Plastic has to keep a gym's seat post from scraping and rattling in its steel sleeve. The post is polished steel, 50 × 70 mm with 4 mm corners. The sleeve is 54 × 74 mm inside, 166 mm long and 3 mm thick, and its inside varies a little between batches of tube. A 12 mm pin passes through one narrow wall 52 mm above the sleeve's middle, and a 7 mm screw point through the opposite wall at the same height. One wide wall has a 30 mm window, midway across it and 45 mm above the sleeve's middle, that must stay open. The post slides 210 mm and is wiped, not greased. The lining should go in without tools, and can be split into two equal pieces, 600 a year.

Each piece is a channel that covers one narrow wall and turns 18 along the wide walls. Two facing channels leave about 38 between their legs, so the window stays open. Acetal slides dry on polished steel, and 600 equal pieces a year justify one injection mould.

The channel's back is 1.2 thick and its bore 50.5, for 0.5 of play at the mouth. Five ribs, 0.5 high and 8 wide, bear on the sleeve. Paring them fits the liner to a batch of tube without a change to the mould.

A lip at each end, 1.3 thick, hooks over the sleeve's 3 mm wall with 0.3 of play. The liner drops in and moves outward to hook, and the post then keeps it there. A 14 hole at 52 above the middle clears either the pin or the screw point, so both sides take the same piece. The mouths have a 0.7 lead-in, and the sides 0.5° of draft.

The model, in CadQuery:

```python
"""Liner. One of two channels round the post, which hang in the sleeve by their lips.

x runs up the sleeve from its middle, z from the tips of the legs out to the narrow wall.
"""

import cadquery as cq

WALL = 3
SLIP = 0.4  # added to the body's length, so that its drafted ends still reach past the lips
SLEEVE_LENGTH = 166
PIN_AT = 52
SEAT_HOLE = 14
LINER_WIDTH = 53.7
LINER_BORE = 50.5
LINER_LEG = 18
LINER_WALL = 1.2
LINER_DRAFT = 0.5
LINER_RIB, LINER_RIB_WIDTH, LINER_RIB_PITCH, LINER_RIBS = 0.5, 8, 39, 5  # the ribs are pared to suit each batch of tube
LIP, LIP_WIDTH, LIP_PLAY, LEAD_IN = 1.3, 44, 0.3, 0.7  # a lip hooks over each end of the sleeve


def pair(middle, spacing):
    return [middle - spacing / 2, middle + spacing / 2]


SLEEVE_MIDDLE = SLEEVE_LENGTH / 2


def in_line(spacing):
    return [(x, 0) for x in pair(0, spacing)]


def channel(length, width, depth, corner):
    return (
        cq.Workplane("XY")
        .rect(length, width)
        .extrude(depth, taper=LINER_DRAFT)
        .faces(">Z")
        .edges("|X")
        .fillet(corner)
    )


def liner_outside():
    between, back = SLEEVE_LENGTH + 2 * LIP_PLAY, LINER_LEG - LINER_RIB
    body = channel(between + 2 * LIP + SLIP, LINER_WIDTH - 2 * LINER_RIB, back, 2 * LINER_WALL)
    rib = channel(LINER_RIB_WIDTH, LINER_WIDTH, LINER_LEG, 2 * LINER_WALL + LINER_RIB).val()
    ribs = (
        cq.Workplane("XY")
        .rarray(LINER_RIB_PITCH, 1, LINER_RIBS, 1)
        .eachpoint(lambda place: rib.moved(place))
    )
    lips = (
        cq.Workplane("XY", origin=(0, 0, back))
        .pushPoints(in_line(between + LIP))
        .rect(LIP, LIP_WIDTH)
        .extrude(LINER_RIB + WALL, taper=LINER_DRAFT)
    )
    return body.union(ribs).union(lips)


depth = LINER_LEG - LINER_RIB - LINER_WALL


def at_mouth(edge):
    center = edge.Center()
    return (
        abs(center.x) > SLEEVE_MIDDLE
        and abs(center.y) < LINER_BORE / 2
        and 0 < center.z < depth + 0.1
    )


part = liner_outside().cut(channel(2 * SLEEVE_LENGTH, LINER_BORE, depth, LINER_WALL))
part = part.edges().filter(at_mouth).chamfer(LEAD_IN)

seat_hole = cq.Workplane("XY").center(PIN_AT, 0).circle(SEAT_HOLE / 2).extrude(LINER_LEG)
result = part.cut(seat_hole)
```
